A battery pack lies in a bay of a robot vacuum, closed from below by a cover. Without this part it would rattle, in use and in the parcel.

Measured from the middle of the pack's top face, x along the pack:
- Pack: 132 x 37 mm, 390 g. Its long edges are rounded, so the top is flat only to 9.5 mm either side of the middle.
- The bay's roof is 1.4 mm above the pack.
- A flat lead 6.5 mm wide and 1.3 mm thick lies on the pack from x -30 to 36, centred at y 6.5.
- Fingers reach the plug through an opening from x 35 to 64.
- The pack must go in by hand and come out for service.
- Upside down, its whole weight rests here.
- 100,000 a year.

The gap is small and varies with two mouldings and the pack itself, so it wants something soft. A 2 mm foam strip is squeezed to 1.4 mm, 30%, which keeps it pressing even if the gap opens by a few tenths.

Where it can lie is limited. The lead takes one side of the flat top, so the pad keeps to the other, from y -9 to 1, and leaves about 2 mm beside the cores. Along the pack it runs from x -60 to 30 and stops 5 mm short of the finger opening.

That gives 90 x 10 mm. Upside down, the pack's 3.8 N over 900 mm² is about 4 kPa, a light load for foam. The corners have a 2 mm radius, so they do not lift when the pack is slid in. The pad is die cut from self-adhesive sheet and sticks to the roof, where it stays when the battery is changed.

Under a plain roof, the gap leaves only 0.1 mm over the lead. If it closes by more, through the mouldings or because a knock squeezes the foam, the pack pinches the cores. The roof is part of the chassis, so the chassis's designer is asked for a groove over the lead, 1.4 mm deep, from y 2.5 to 10.5 and from x -32 into the finger opening. It takes the cores whole, even if a knock drives the pack right up to the roof, and leaves 1.2 of the roof's 2.6 mm.

Two posts that carry the laser scanner stand on the roof beside the groove, at x -30 and 30 and y 1. The request therefore has two more points:
- The groove's inside corners have a 1 mm radius, which leaves 0.8 mm of plastic beside the posts' screw holes.
- The roof's top rises by 1.4 mm from x -35 to -25 and from 25 to 35, y 1 to 13, so that it keeps its 2.6 mm over the groove there.

The pad ends 1.5 mm short of the groove, and so sticks to flat roof over its whole width. The chassis as drawn doesn't have this groove yet, and needs it before this is made. The model below shows only the pad.

The part in CadQuery (millimetres):

```python
"""Battery pad, unsqueezed. The middle of the pack's top face is at (0, -71, 0.6), and the face at z = 2 sticks to the roof."""

import cadquery as cq

PACK_PAD = (-60, 30, -80, -70, 2)
PAD_FOAM = 2.0

x0, x1, y0, y1, r = PACK_PAD

pad = (
    cq.Workplane("XY", origin=(x0, y0, 0))
    .box(x1 - x0, y1 - y0, PAD_FOAM, centered=False)
    .edges("|Z")
    .fillet(r)
)

result = pad
```
